We need the outer panel for the two sides of a benchtop laboratory cabinet. Each side has a flat, earthed steel frame with two openings, used for assembly and service. The panel closes them and must need a tool to remove, since mains parts lie behind the right one. It must also be earthed.

Coordinates are y back from the cabinet's front and z up from the plinth top.

- Openings: y 125 to 565, z 95 to 355; and y 145 to 565, z 410 to 500.
- M3 threads in the frame: (351, 383), (98, 353), (25, 246), (127, 73), (274, 73), (476, 73).
- The panel should finish flush with the front and top covers. Their outline rises upright to z 195, leans back 12°, and turns with a 40 mm radius into the level top at z 540.
- The rear cover wraps round the corner as far forward as y 590.

It meets room air, knocks and wiping with ethanol. With two on each machine, we need 400 a year.

The frame behind it is flat and gives the stiffness, so the panel can be a plain sheet without folds. I laser-cut it from 1.52 mm DC01 steel and powder-coat it. Ordinary steel is enough against room air and wiping with ethanol.

A flat sheet with through holes has no left or right version. The same part fits both sides with the opposite face outward, so one drawing covers all 400. Both faces are coated for that reason.

The panel is 589 mm deep and 540 mm high. Its front and top edges follow the covers' outline, including the 40 mm radius. The rear edge stops 1 mm short of the rear cover, so either can come off without rubbing the other's paint.

Six 3.4 mm holes match the frame's threads, and the screws meet the demand for a tool. The coat is masked under their heads, on both faces since either may be outward, so the panel is earthed through them without a separate wire.

The model, in OpenSCAD:

```openscad
// Side panel. Heights here count from the bench, so the plinth top is at BASE.

$fn = 96;

D = 620;
H = 600;
T = 1.52;
BASE = 60;
// the front stands upright, leans back, and rounds into the top
CREASE = 255;
LEAN = 12;
NOSE = 40;
SIDE_SCREWS = [[351, 443], [98, 413], [25, 306], [127, 133], [274, 133], [476, 133]];
CLEARANCE = 3.4;
BEND = 2 * T;  // outer radius at the crease
END = D - 31;
eps = 0.01;

function front(z, inset = 0) = max(inset, (z - CREASE) * tan(LEAN) + inset / cos(LEAN));

function arc(centre, r, from, to, steps) =
    [for (i = [0:steps]) let (a = from + (to - from) * i / steps) centre + r * [cos(a), sin(a)]];

// The cabinet's side view (y, z) from the rear of the top down the front.
module side_view() {
    polygon(concat(
        [[END, H]],
        arc([front(H - NOSE, NOSE), H - NOSE], NOSE, 90, 180 - LEAN, 32),
        arc([BEND, CREASE - BEND * tan(LEAN / 2)], BEND, 180 - LEAN, 180, 4),
        [[0, BASE], [END, BASE]]
    ));
}

// Clearance holes of the screws that hold the panel to its frame.
module screw_holes() {
    for (s = SIDE_SCREWS)
        translate([s[0], s[1], -eps])
            cylinder(d = CLEARANCE, h = T + 2 * eps);
}

rotate([90, 0, 90])
    difference() {
        linear_extrude(height = T) side_view();
        screw_holes();
    }
```
